This is the moving flap on the right wing of a 1.41 kg flying wing; it steers pitch and roll. It swings ±20° and takes 0.07 N·m of air load at 25 m/s.

Measure y outboard from the centre plane and z up from the wing's underside. The hinge line is swept back 16.5°, at z 10.5 mm, 56 mm ahead of the trailing edge. Four hinges lie 45, 170, 295 and 420 mm along it from y 150; each has a 2.5 mm barbed shank, 24 mm long. A fin's side stands at y 161 and the fixed tip begins at y 577.

A control horn sits below at y 291, about 18 mm behind the hinge: foot 17 × 12 mm, with two 4.6 mm bosses, 8 mm high and 8 mm apart. A 19 × 16 mm plate clamps it from above. The wing's section continues through the flap. Yearly need: 5,000.

At a few grams, moulded EPO foam keeps the flap light and continues the wing's section down to a 3.2 mm trailing edge. The halves part along its edges.

It runs from y 163.5 to 574. The swept hinge carries the ends up to about 1.5 mm sideways at full travel, so I leave 2.5 mm to the fin and 3 mm to the tip.

The front face starts 1.5 mm behind the hinge line and leans back 13° downward. With a matching face on the wing the groove opens 26°, enough for 20° of travel.

The hinge holes are drilled at 2.6 mm and slope down 8° aft. A level hole 24 mm deep would break through the thin top.

The horn's foot and its plate lie in shallow recesses. Between them I leave 8.4 mm of foam around bosses 8 mm high, so the screws squeeze it by 0.4 mm and then stop on the bosses.

CAD program (build123d, mm):

```python
"""Right elevon. x runs forward from the aircraft's nose tip, y to the left from the centre plane, z up from the wing's underside.
It is drawn as the left elevon and mirrored at the end, so the brief's outboard y is -y in the result."""

import functools
import math
from build123d import *

DRAFT = 2  # of foam pockets
SCARF = 0.6  # lean of the faces where two foam mouldings meet
ABOVE, BELOW = 70, -75  # pockets run out to these heights
JOINT_Y, TIP_Y = 150, 577
ELEVON_IN, ELEVON_OUT = 163.5, 574  # the ends swing sideways on the swept hinge, and keep 1.3 from fin and tip
ROOT_LEAD, ROOT_TRAIL = -144, -474
LEAD_SWEEP, TRAIL_SWEEP = 24, 16.5
LEAD_Z, TRAIL_Z = 5.5, 6.5
ROOT_CROWN, OUTER_CROWN, WING_BELLY = 24, 19, 5.2  # above and below the chord
EDGE = 3.2  # thickness of the trailing edges
STATIONS = (0.025, 0.1, 0.22, 0.38, 0.56, 0.73, 0.87, 0.95, 1)  # parts of the chord at which a section has its heights
FOIL_UP = (0.31, 0.7, 0.98, 1, 0.77, 0.45, 0.19, 0.07, 0)  # reflexed
FOIL_DOWN = (0.65, 1, 1.03, 1, 1, 0.97, 0.8, 0.35, 0)


def lead_x(y):
    return ROOT_LEAD - (y - JOINT_Y) * math.tan(math.radians(LEAD_SWEEP))


def trail_x(y):
    return ROOT_TRAIL - (y - JOINT_Y) * math.tan(math.radians(TRAIL_SWEEP))


def foil(y, lead, trail, lead_z, trail_z, crown, belly):
    """A row of the wing: its station, both edges, and the heights of its top and its underside."""
    chord = [lead_z + (trail_z - lead_z) * f for f in STATIONS]
    top = [z + crown * up + EDGE / 2 * f for z, up, f in zip(chord, FOIL_UP, STATIONS)]
    under = [z - belly * down - EDGE / 2 * f for z, down, f in zip(chord, FOIL_DOWN, STATIONS)]
    return (y, lead, trail, lead_z, *top, *under)


def wing_row(y):
    crown = ROOT_CROWN + (OUTER_CROWN - ROOT_CROWN) * (y - JOINT_Y) / (TIP_Y - JOINT_Y)
    return foil(y, lead_x(y), trail_x(y), LEAD_Z, TRAIL_Z, crown, WING_BELLY)


ELEVON_CHORD = 56
HINGE_Z, HINGE_SLOPE, HINGE_GAP, HINGE_BEVEL = 10.5, 8, 3, 13
HINGE_FIRST, HINGE_PITCH, HINGE_COUNT = 45, 125, 4
SHANK_L = 24
SHANK_HOLE = 2.6
SHANK_POINT = SHANK_HOLE / 2 / math.tan(math.radians(59))  # the drill's cone
ROD_Y = 291
HORN_X, HORN_Z, HORN_SEAT_H, HORN_PINCH = -478, 2, 8, 0.4  # middle of the horn's foot; its bosses' height; how far the backplate sinks into the foam
HORN_L = 17
HORN_W = 12
HORN_BOSS = 4.6
HORN_BOSSES = [(3, 0), (-5, 0)]
BACKPLATE_X = -3
BACKPLATE_L = 19
BACKPLATE_W = 16
HINGE = Plane(origin=(ROOT_TRAIL + ELEVON_CHORD, JOINT_Y, HINGE_Z)).rotated((0, 0, TRAIL_SWEEP))  # y runs out along the left hinge
HINGES_AT = [Location(HINGE) * Location((0, HINGE_FIRST + k * HINGE_PITCH, 0), (0, -HINGE_SLOPE, 0)) for k in range(HINGE_COUNT)]  # x runs along the wing's shank


def outline(row):
    """One section: a top and an underside that leave the leading edge upright, and a blunt trailing edge."""
    y, lead, trail, lead_z, *heights = row
    sides = []
    for side in (heights[:len(STATIONS)], heights[len(STATIONS):]):
        points = [Vector(lead, y, lead_z), *(Vector(lead + (trail - lead) * f, y, z) for f, z in zip(STATIONS, side))]
        ways = [Vector(0, 0, side[0] - lead_z), (points[-1] - points[-2]) * 0.8]
        sides.append(Edge.make_spline(points, ways, parameters=list(range(len(points))), scale=False))
    return Wire([sides[0], Edge.make_line(sides[0] @ 1, sides[1] @ 1), sides[1]])


def even(rows, count):
    """Rows at even steps, on curves that pass through the given ones and never overshoot them."""
    steps = [math.hypot(b[0] - a[0], max(abs(b[1] - a[1]), abs(b[2] - a[2])) / 2) for a, b in zip(rows, rows[1:])]
    rates = [[(v - u) / h for u, v in zip(a, b)] for a, b, h in zip(rows, rows[1:], steps)]
    slopes = [rates[0], *([2 * p * q / (p + q) if p * q > 0 else 0 for p, q in zip(a, b)] for a, b in zip(rates, rates[1:])), rates[-1]]
    out = []
    for i in range(count):
        s, k = i * sum(steps) / (count - 1), 0
        while k < len(steps) - 1 and s > steps[k]:
            s, k = s - steps[k], k + 1
        t, h = s / steps[k], steps[k]
        out.append([(1 + 2 * t) * (1 - t) ** 2 * a + t * (1 - t) ** 2 * h * p + t * t * (3 - 2 * t) * b + t * t * (t - 1) * h * q
                    for a, b, p, q in zip(rows[k], rows[k + 1], slopes[k], slopes[k + 1])])
    return out


def skin(rows, at=Plane.XY, ruled=False):
    return Solid.make_loft([at * outline(row) for row in rows], ruled)


ELEVON_LOFT = even([wing_row(ELEVON_IN - 2), wing_row(ELEVON_OUT + 2)], 4)


def pocket(corners, floor, to, radius=3, draft=DRAFT):
    """A pocket with round corners that widens from its floor."""
    with BuildPart() as room:
        with BuildSketch(Plane.XY.offset(floor)) as shape:
            Polygon(*corners, align=None)
            if radius:
                fillet(shape.vertices(), radius)
        extrude(amount=abs(to - floor), dir=(0, 0, math.copysign(1, to - floor)), taper=-draft)
    return room.part


def corners(x0, x1, y0, y1):
    return [(x0, y0), (x1, y0), (x1, y1), (x0, y1)]


def round_pocket(d, floor, to):
    wide = d / 2 + abs(to - floor) * math.tan(math.radians(DRAFT))
    return Solid.make_cone(d / 2, wide, abs(to - floor), Plane((0, 0, floor), z_dir=(0, 0, to - floor)))


def beyond(y, way, opens):
    """All that lies past a joint face at y; the face leans so that the mould leaves upward (1) or downward (-1)."""
    lean = -way * opens * math.tan(math.radians(SCARF))
    low, high = (-20, ABOVE) if opens > 0 else (BELOW, 45)
    with BuildPart() as room:
        with BuildSketch(Plane.YZ.offset(-100)):
            Polygon((y + lean * low, low), (y + way * 90, low), (y + way * 90, high), (y + lean * high, high), align=None)
        extrude(amount=560, dir=(-1, 0, 0))
    return room.part


def hinge_bevel(way):
    """All that lies past one flank of the hinge's V-groove: behind the wing's (-1), or ahead of the elevon's (1)."""
    slope = math.tan(math.radians(HINGE_BEVEL))
    with BuildPart() as room:
        with BuildSketch(Plane(HINGE.origin, x_dir=HINGE.x_dir, z_dir=-HINGE.y_dir).offset(130)):
            Polygon((-way * (HINGE_GAP / 2 - 25 * slope), 25), (way * 330, 25), (way * 330, BELOW), (-way * (HINGE_GAP / 2 - BELOW * slope), BELOW), align=None)
        extrude(amount=700, dir=HINGE.y_dir)
    return room.part


def hinge_holes(way):
    """The drilled holes for the hinges' shanks, in the wing (1) or the elevon (-1)."""
    r = SHANK_HOLE / 2
    with BuildPart() as hole:
        with BuildSketch():
            Polygon((0, 0), (0, r), (way * (SHANK_L - SHANK_POINT), r), (way * SHANK_L, 0), align=None)
        revolve(axis=Axis.X)
    return [at * hole.part for at in HINGES_AT]


@functools.cache
def elevon_pockets():
    x, y = HORN_X, ROD_Y
    upper = [pocket(corners(x + BACKPLATE_X - BACKPLATE_L / 2 - 0.3, x + BACKPLATE_X + BACKPLATE_L / 2 + 0.3, y - BACKPLATE_W / 2 - 0.3, y + BACKPLATE_W / 2 + 0.3),
                    HORN_Z + HORN_SEAT_H + HORN_PINCH, ABOVE, 2)]
    lower = [beyond(ELEVON_IN, -1, -1), beyond(ELEVON_OUT, 1, -1), hinge_bevel(1),
             pocket(corners(x - HORN_L / 2 - 0.3, x + HORN_L / 2 + 0.3, y - HORN_W / 2 - 0.3, y + HORN_W / 2 + 0.3), HORN_Z, BELOW, 0.2),
             *(Pos(x + dx, y) * round_pocket(HORN_BOSS + 0.2, HORN_Z + HORN_SEAT_H + 1, 0) for dx, _ in HORN_BOSSES)]
    return upper, lower


def foam(shape, pockets):
    """A foam moulding: its skin, less each pocket in turn."""
    with BuildPart() as piece:
        add(shape)
        for group in pockets:
            for cutter in group:
                add(cutter, mode=Mode.SUBTRACT)
    return piece.part


@functools.cache
def make_left_elevon():
    return foam(skin(ELEVON_LOFT), [*elevon_pockets(), hinge_holes(-1)])


result = mirror(make_left_elevon(), Plane.XZ)
```
